Design the front half of the case for a 3D printer's touch display. Sizes count from the middle of the display's circuit board and from its front face. The board is 74 × 123, with holes for 2.2 mm tapping screws at x = ±33, y = ±57.5; the screws come from behind and reach 4.9 beyond the front face. On it sits a glass panel, 67 × 105 and 5 thick, centred at y = 2, whose live area is 53.9 × 95. The case's rear half ends 3.5 in front of the board's face with a rim 84 × 136 outside, corner radius 3, wall 2, centred at y = −2.5. Users press with up to 50 N, and the whole live area must stay uncovered. It lives indoors; 10,000 a year.

The bezel frames the glass, closes the case and holds the screws. It is a shallow ABS tray, 84 × 136 and 4 deep, with 2 mm walls that meet the rear half's rim.

The window is 56 × 97, about 1 larger all round than the live area. It still overlaps the glass by 5.5 at the sides and 4 at the ends. The inside stays 0.5 off the glass, so the case does not touch the screen by itself; a hard press on the frame closes this gap, and then the panel supports it.

Four bosses reach down to the board. They are only 4.6 across, because the upper pair passes the end of the glass with 0.7 to spare. Their 1.8 pilot holes are 6.1 deep and stop 1.4 short of the visible face. Draft is 1° on the walls and bosses, and the outer edge is rounded 1.2. The window's sides are still drawn straight; before the mould is cut they need 1° too, which makes the window 0.035 wider a side at the visible face.

The model, in OpenSCAD:

```openscad
/*
Screen bezel.

The origin is the middle of the case's lower edge, on the visible face; y runs up the case and z out toward the user.
The middle of the display's board is at y = 70.5, and its front face at z = -7.5.
*/

$fn = 96;

eps = 0.01;
sides = [-1, 1];
wall = 2;
draft = 1;
edge_r = 1.2;  // outside and inside corners of the mouldings
root_r = 0.8;
case_w = 84;
case_l = 136;
bezel_t = 4;
case_r = 3;
window = [56, 97];  // 1 wider all round than the panel's live area, 53.9 x 95
window_at = 72.5;
display_deep = 7.5;
display_holes = [for (a = sides, s = [13, 128]) [a * 33, s]];
bezel_pilot = 1.8;
bezel_skin = 1.4;

// A drafted boss that hangs from z = 0, with the given diameter there and its root sunk by eps.
module boss(diameter, height) {
    slope = tan(draft);
    translate([0, 0, -height])
        cylinder(h = height + eps,
                 r1 = diameter / 2 - height * slope,
                 r2 = diameter / 2 + eps * slope);
}

// One corner of the case: a drafted post with a rounded top edge.
module corner_post(r, height, round_r, below) {
    steps = 24;
    inset = (height - round_r) * tan(draft) + round_r / cos(draft);
    rotate_extrude()
        polygon(concat(
            [[0, -below], [r + below * tan(draft), -below]],
            [for (i = [0 : steps])
                let (t = draft + (90 - draft) * i / steps)
                [r - inset + round_r * cos(t), height - round_r + round_r * sin(t)]],
            [[0, height]]
        ));
}

// A half of the screen's case from the seam, less a wall of the given thickness.
module case_form(depth, inset = 0, below = 0) {
    translate([0, case_l / 2, -bezel_t])
        hull()
            for (x = sides, y = sides)
                translate([x * (case_w / 2 - case_r), y * (case_l / 2 - case_r), 0])
                    corner_post(case_r - inset, depth - inset,
                                inset > 0 ? root_r : edge_r, below);
}

module window_cut() {
    translate([0, window_at, -wall - eps])
        linear_extrude(wall + 2 * eps)
            offset(r = 1)
                square([window[0] - 2, window[1] - 2], center = true);
}

difference() {
    union() {
        difference() {
            case_form(bezel_t);
            case_form(bezel_t, wall, eps);
            window_cut();
        }
        for (p = display_holes)
            translate([p[0], p[1], -wall])
                boss(4.6, display_deep - wall);
    }
    for (p = display_holes)
        translate([p[0], p[1], -display_deep - eps])
            cylinder(h = display_deep - bezel_skin + eps, d = bezel_pilot);
}
```
